Outer body of an engraver's laser module; it also screens the beam. Datum: beam axis, z up from the lower edge, x right.

- Right: a dovetail channel with 60° flanks, mouth 27.2 wide at x = 21.5, floor 30.8 wide at x = 24.6. The module drops in from above; nothing may engage below z = 40.
- Inside: a heat sink, z = 42 to 97, reaching 18.8 left and 18.6 front and rear. Its 7 mm spine bears at x = 18.5, with M3 threads at z = 66 and 84. An M4 stud with its knob on the left is threaded through it at z = 93, crosses both side walls and presses on the channel's floor; this loads the right wall with 250 N.
- Top: a fan, 40 square with 4 mm corners, M3 holes on 32, base at z = 99. A 42 mm square hood starts at z = 107.3.
- Four thin leads pass the fan at y = 6.5, on the right.
- Lower left: a red pane, 36 x 30 x 2, changed from below. Its front edge has a notch for a screw's tip, 1.2 deep and 2.4 high, at z = 15.

Air flows down inside. 4,000 a year.

Nearly everything here runs straight up, so one 6063 extrusion carries it: a 42 mm square tube to match the hood, 1.5 mm walls, a screw port in each corner, two lips that locate the spine, and two 3 mm dovetail ribs. It's sawn to 107 mm and milled.

The stud pulls the right wall between the ribs, a span of 26.5 mm. I make that wall 2.5 mm. With the spine's foot as pivot, the heat sink's upper screw takes 250 x 51 / 42 = 300 N, and the wall is to be tested there.

The ribs are cut away below z = 40, and their ends taper 2.6 mm over 5 mm so that the module finds its channel. Near the top the rear rib stays wider and holds a duct, which takes the leads past the fan.

The fan sinks 8 mm into a 40.4 mm seat, and the ports below it are tapped M3. The pane slides up behind a 0.9 mm lip, in grooves cut into the corner ports, and an M2 grub screw from the front secures it.

CAD program (CadQuery, mm):

```python
"""Laser housing."""

import math
import cadquery as cq

CLEAR = {2: 2.4, 3: 3.4, 4: 4.5, 5: 5.5}
CLOSE_M3 = 3.2
DOVETAIL_W = 30
DOVETAIL_H = 3
DOVETAIL_ANGLE = 60
DOVETAIL_RIB = 2
DOVETAIL_FROM = 40
DOVETAIL_LEAD_IN = (2.6, 5)  # across and along each rib's lower end
MODULE_W = 42
MODULE_WALL = 1.5
MODULE_R = 1.5
HOUSING_H = 107
MODULE_IN = MODULE_W - 2 * MODULE_WALL
BACK_WALL, CORNER_IN, CORE_LIP = 2.5, 13, (1, 1.5)  # the wall behind the dovetail bears the knob's pull
CORE_PLAY = 0.2
CORE_SCREW_ZS = (66, 84)
CORE_FACE = MODULE_W / 2 - BACK_WALL
SPINE_T = 7
M3_CORE = 2.5
PORT_M3_TAP = 9
FAN_PITCH = 32
FAN_R = 4
FAN_SEAT = 40.4
FAN_SUNK = 8
FAN_Z = HOUSING_H - FAN_SUNK
STACK_HOLES = [(x * FAN_PITCH / 2, y * FAN_PITCH / 2) for x in (-1, 1) for y in (-1, 1)]
DUCT_Y = 6.5
DUCT_W = 4.6
DUCT_WALL = 0.9
DUCT_Z = 92
DUCT_FROM = 90
DUCT_R = 3
KNOB_Z = 93
OPENING_W, OPENING_H, OPENING_R = 33, 28, 3
WINDOW_W, WINDOW_H, WINDOW_T, WINDOW_R, WINDOW_PLAY, WINDOW_LIP, WINDOW_GRUB_Z = 36, 30, 2, 5, 0.3, 0.9, 15
WINDOW_GRUB_X = WINDOW_LIP + (WINDOW_T + WINDOW_PLAY - MODULE_W) / 2


def outline(corners):
    """A polygon; a third number on a corner is its radius."""
    points = [c[:2] for c in corners]
    shape = cq.Sketch().polygon(points + points[:1])
    for x, y, *radius in corners:
        if radius:
            shape = shape.vertices(cq.selectors.NearestToPointSelector((x, y, 0))).fillet(radius[0]).reset()
    return shape


def both_sides(half):
    """Corners of the right half, followed by their mirror images."""
    return [*half, *((-x, *rest) for x, *rest in reversed(half))]


def dovetail_y(out):
    """Half the dovetail's width, so far out from the module's face."""
    return DOVETAIL_W / 2 - (DOVETAIL_H - out) / math.tan(math.radians(DOVETAIL_ANGLE))


RIB_IN, DUCT_RIB_IN = dovetail_y(0) - DOVETAIL_RIB, DUCT_Y - DUCT_W / 2 - DUCT_WALL


def tube(port_d):
    """A square tube with a screw port in each corner, open over 60 degrees."""
    wall, port = MODULE_IN / 2, FAN_PITCH / 2
    inside = outline(both_sides([
        (CORNER_IN, -wall),
        (CORNER_IN, -CORNER_IN, port - CORNER_IN),
        (wall, -CORNER_IN),
        (wall, CORNER_IN),
        (CORNER_IN, CORNER_IN, port - CORNER_IN),
        (CORNER_IN, wall),
    ]))
    body = (
        cq.Workplane("XY")
        .rect(MODULE_W, MODULE_W)
        .extrude(HOUSING_H)
        .edges("|Z")
        .fillet(MODULE_R)
        .cut(cq.Workplane("XY").placeSketch(inside).extrude(HOUSING_H))
    )
    slit = cq.Workplane("XY").rect(FAN_PITCH * math.sqrt(2), port_d / 2).extrude(HOUSING_H)
    for turn in (45, 135):
        body = body.cut(slit.rotate((0, 0, 0), (0, 0, 1), turn))
    return body.cut(cq.Workplane("XY").pushPoints(STACK_HOLES).circle(port_d / 2).extrude(HOUSING_H))


def housing_body():
    """The right wall has two lips for the heat sink's spine inside, and two dovetail ribs outside; the rear rib is wide enough for the duct."""
    face, lip, tip = MODULE_W / 2, SPINE_T / 2 + CORE_PLAY, MODULE_W / 2 + DOVETAIL_H
    body = tube(M3_CORE).union(
        cq.Workplane("XY").center((CORE_FACE + face) / 2, 0).rect(BACK_WALL, 2 * CORNER_IN).extrude(HOUSING_H)
    )
    for side, inner in ((-1, RIB_IN), (1, DUCT_RIB_IN)):
        core_lip = outline([
            (CORE_FACE, side * lip),
            (CORE_FACE - CORE_LIP[0], side * lip, 0.4),
            (CORE_FACE - CORE_LIP[0], side * (lip + CORE_LIP[1]), 0.4),
            (CORE_FACE, side * (lip + CORE_LIP[1])),
        ])
        rib = outline([
            (face, side * dovetail_y(0)),
            (tip, side * DOVETAIL_W / 2, 0.4),
            (tip, side * inner, 0.4),
            (face, side * inner),
        ])
        for section in (core_lip, rib):
            body = body.union(cq.Workplane("XY").placeSketch(section).extrude(HOUSING_H))
    return body


def duct():
    """Seen from above; it is open toward the inside."""
    return outline([
        (CORE_FACE - DUCT_W, DUCT_Y - DUCT_W / 2, 2.1),
        *((MODULE_W / 2 + DOVETAIL_H - DUCT_WALL, DUCT_Y + side * DUCT_W / 2, 2.1) for side in (-1, 1)),
        (CORE_FACE - DUCT_W, DUCT_Y + DUCT_W / 2, 2.1),
    ])


face, groove_t, (across, along) = MODULE_W / 2, WINDOW_T + WINDOW_PLAY, DOVETAIL_LEAD_IN
housing = housing_body()

# the ribs begin at DOVETAIL_FROM, with a lead-in, and the duct's width near the top
below_ribs = outline(both_sides([(DOVETAIL_W / 2, 0), (DOVETAIL_W / 2, DOVETAIL_FROM + along), (DOVETAIL_W / 2 - across, DOVETAIL_FROM)]))
below_duct = outline([(0, 0), (RIB_IN, 0), (RIB_IN, DUCT_FROM, DUCT_R), (0, DUCT_FROM)])
for section in (below_ribs, below_duct):
    housing = housing.cut(cq.Workplane("YZ", origin=(face, 0, 0)).placeSketch(section).extrude(DOVETAIL_H))

# fan seat
housing = housing.cut(
    cq.Workplane("XY", origin=(0, 0, FAN_Z)).rect(FAN_SEAT, FAN_SEAT).extrude(FAN_SUNK).edges("|Z").fillet(FAN_R)
)
housing = housing.cut(cq.Workplane("XY", origin=(0, 0, DUCT_Z)).placeSketch(duct()).extrude(HOUSING_H - DUCT_Z))
housing = housing.cut(
    cq.Workplane("XY", origin=(0, 0, FAN_Z)).pushPoints(STACK_HOLES).circle(3 / 2).extrude(-PORT_M3_TAP)
)

# Window opening, and the groove that the window slides up
opening = outline(both_sides([(OPENING_W / 2, -1), (OPENING_W / 2, OPENING_H, OPENING_R)]))
housing = housing.cut(cq.Workplane("YZ", origin=(-face, 0, 0)).placeSketch(opening).extrude(WINDOW_LIP + groove_t))
groove = outline(both_sides([(WINDOW_W / 2 + WINDOW_PLAY, -1), (WINDOW_W / 2 + WINDOW_PLAY, WINDOW_H + WINDOW_PLAY, WINDOW_R)]))
housing = housing.cut(cq.Workplane("YZ", origin=(WINDOW_LIP - face, 0, 0)).placeSketch(groove).extrude(groove_t))

housing = housing.cut(cq.Workplane("YZ", origin=(0, 0, KNOB_Z)).circle(CLEAR[4] / 2).extrude(MODULE_W, both=True))
housing = housing.cut(
    cq.Workplane("YZ", origin=(face, 0, 0))
    .pushPoints([(0, z) for z in CORE_SCREW_ZS])
    .circle(CLOSE_M3 / 2)
    .extrude(-BACK_WALL)
)
housing = housing.cut(cq.Workplane("XZ", origin=(WINDOW_GRUB_X, -face, WINDOW_GRUB_Z)).circle(2 / 2).extrude(-4))

result = housing
```
